The underside of a padded exercise board is bare plywood, and it needs a neat, light covering. The plywood is 293 mm wide, about 790 mm long along its underside and gently arched. A cover's hem is folded under it and stapled along a line 11 mm in from the plywood's edge; the hem ends 24 mm in from that edge.

Three steel straps press against the underside. Six M6 screws pass up through them, in pairs 72 mm apart across the board. Along the surface the pairs lie 46, 326 and 704 mm from the plywood's high end. It carries no load, and 30,000 are used a year.

Nothing here needs strength or stiffness, so a 0.5 mm woven cloth does the job. It is cut flat and simply laid over the arch, which bends one way only.

The outline stays 2 mm inside the plywood along both sides, so that no edge peeps out at the fold. That still carries it about 9 mm past the staple line. The hem covers its edge, and the staples that hold the hem hold the cloth too, with no glue or extra work.

At the high end the plywood stops short of the board's outline, and a cloth with the same inset there would run 0.7 mm past it. That end is therefore cut 3 mm shorter and stops about 2 mm inside the plywood; the holes lie 43, 323 and 702 mm from it.

Six 7.7 mm holes let the M6 screws through without catching threads in the weave. A steel-rule die cuts outline and holes in one stroke. The corners are rounded like the board's.

The part in FreeCAD (millimetres):

```python
"""Backing.

The spine is the arched steel tube under the board, which carries the straps.
The origin lies on the tube's middle, 24 mm below the cloth's underside.
+y runs 521 mm to the end that is high in use; here that end lies the lower.
"""

import math

import FreeCAD as App
import Part
from FreeCAD import Vector

TUBE = 40
STEEP, SLOPE = 43, 13  # rise at the low and at the high end
SPINE_R, ARC_FROM, SPINE_END = 1000, 50, 1150
ARC_TO = ARC_FROM + SPINE_R * math.radians(STEEP - SLOPE)
STRAPS_AT = (230, 600, 880)
STRAP_T = 4
SCREW_X = 36
BOARD_AT, BOARD_FRONT, BOARD_REAR = 400, 262, 530
BOARD_W = 300
BOARD_CORNER = 32
PIPING_D = 3
BACKING_T = 0.5
COVER_T = 0.7
UNDERSIDE = TUBE / 2 + STRAP_T
CORE_LOW = UNDERSIDE + BACKING_T
CORE_INSET = PIPING_D + COVER_T
BACKING_INSET = CORE_INSET + 2
END_TRIM = 3  # more off the high end, to keep it inside the plywood
TEE_BARREL = 7.7


def on_spine(station, height=0):
    """A place on the spine, with y along it and z square to it."""
    turned = math.degrees((min(max(station, ARC_FROM), ARC_TO) - ARC_FROM) / SPINE_R)
    return (
        App.Placement(Vector(0, 0, 0), App.Rotation(Vector(1, 0, 0), STEEP))
        * App.Placement(
            Vector(0, min(station, ARC_FROM), -SPINE_R),
            App.Rotation(Vector(1, 0, 0), -turned),
        )
        * App.Placement(Vector(0, max(station - ARC_TO, 0), SPINE_R + height), App.Rotation())
    )


def on_board(station, height=0):
    return on_spine(BOARD_AT).inverse() * on_spine(station, height)


def arch(low, high):
    """A wide band that follows the spine between two heights."""
    lower, upper = [
        [on_board(s, h).Base for s in (ARC_FROM, BOARD_AT, ARC_TO, SPINE_END)]
        for h in (low, high)
    ]
    outline = Part.Wire([
        Part.Arc(lower[0], lower[1], lower[2]).toShape(),
        Part.LineSegment(lower[2], lower[3]).toShape(),
        Part.LineSegment(lower[3], upper[3]).toShape(),
        Part.LineSegment(upper[3], upper[2]).toShape(),
        Part.Arc(upper[2], upper[1], upper[0]).toShape(),
        Part.LineSegment(upper[0], lower[0]).toShape(),
    ])
    outline.translate(Vector(-BOARD_W, 0, 0))
    return Part.Face(outline).extrude(Vector(2 * BOARD_W, 0, 0))


def layer(low, high, inset):
    """A layer of the board, set in from its outline and trimmed at the high end."""
    block = Part.makeBox(
        BOARD_W - 2 * inset,
        BOARD_FRONT + BOARD_REAR - END_TRIM - 2 * inset,
        BOARD_W,
        Vector(-BOARD_W / 2 + inset, -BOARD_FRONT + inset, -BOARD_W / 2),
    )
    corners = [e for e in block.Edges if abs(e.Vertexes[0].Z - e.Vertexes[1].Z) > 1]
    return block.makeFillet(BOARD_CORNER - inset, corners).common(arch(low, high))


backing = layer(UNDERSIDE, CORE_LOW, BACKING_INSET)
for station in STRAPS_AT:
    place = on_board(station, CORE_LOW)
    for x in (-SCREW_X, SCREW_X):
        hole = Part.makeCylinder(
            TEE_BARREL / 2,
            8 * BACKING_T,
            place.multVec(Vector(x, 0, -4 * BACKING_T)),
            place.Rotation.multVec(Vector(0, 0, 1)),
        )
        backing = backing.cut(hole)

result = backing
Part.show(result)
```
